A crossed roller bearing carries each large joint of a walking robot, from waist to knee. Its outer ring must be held in the drive's aluminium housing.

Measure z inward from the output face.

- Bearing: outer ring 66 mm outside and about 58 mm inside; its front face is at z = 5.
- Housing: 72 mm outside, starts at z = 1.5. In front of the bearing its mouth may be opened to 68 mm and machined as needed.
- Inside turns a 54 mm flange, and in front, at z = 1, the limb. Touch neither, nor the bearing's inner ring.
- The limb tilts the bearing with up to 120 N m, in any direction and reversing.
- It must come out again for repair.
- 36,000 a year, nine in each robot.

With the mouth opened to 68 mm, only 2 mm of housing is left round it, too little for tapped holes. So the retainer is itself a screw: a ring with an M68 × 0.5 thread. The fine pitch takes little from that wall.

The tilting moment loads the ring's edge with at most 120 N m / (π × 32² mm²) = 37 N per mm. The thread is 2.5 mm long. If half of that carries, the shear is 30 MPa, which 6061-T6 bears easily. It is turned from tube and anodised.

The bore is 62 mm. That presses on the outer 2 mm of the bearing's outer ring, stays clear of the inner ring, and leaves 4 mm round the turning flange. The ring is 3.5 mm high and ends flush with the housing at z = 1.5. Behind the thread it steps down to 67 mm. Two 1.5 mm holes in the face take a pin spanner.

The reversing load would work a bare thread loose, so the ring goes in with medium thread locker, and with activator, as the locker sets poorly on anodised aluminium. A single drop would fill the whole thread. Its 534 mm² at 5 MPa would hold 90 N m, or 1.4 kN on each of the spanner's thin pins, and they would tear out their holes. So the clean thread gets only three dabs from a needle's tip, each 5 mm long: about 6 N m, or 100 N on each pin. The locker smears as the ring goes in, so a cured ring must be turned out as a trial before the series starts.

The part in FreeCAD (millimetres):

```python
"""Large retainer."""

import FreeCAD as App
import Part
from FreeCAD import Vector

Z = Vector(0, 0, 1)
ORIGIN = Vector(0, 0, 0)
LEAD_IN = 0.3

NOSE_Z = 1.5  # the output face stands this far out of the housing
ROLLER_Z = 5
RETAINER_END = 4

roller = (50, 66, 8)  # crossed roller bearing: bore, outside, width
thread = roller[1] + 2
retainer_bore = thread - 6


def turned(profile):
    """A body of revolution about Z from (diameter, z) points."""
    points = [Vector(d / 2, 0, z) for d, z in profile]
    face = Part.Face(Part.makePolygon(points + points[:1]))
    return face.revolve(ORIGIN, Z, 360)


def retainer_holes():
    """For a pin spanner."""
    x = (thread + retainer_bore) / 4 - 0.1
    return [Part.makeCylinder(1.5 / 2, 1.5, Vector(side * x, 0, NOSE_Z), Z) for side in (1, -1)]


retainer = turned([
    (thread, NOSE_Z),
    (thread, RETAINER_END),
    (thread - 1, RETAINER_END + LEAD_IN),
    (thread - 1, ROLLER_Z),
    (retainer_bore, ROLLER_Z),
    (retainer_bore, NOSE_Z),
])

result = retainer.cut(retainer_holes())
Part.show(result)
```
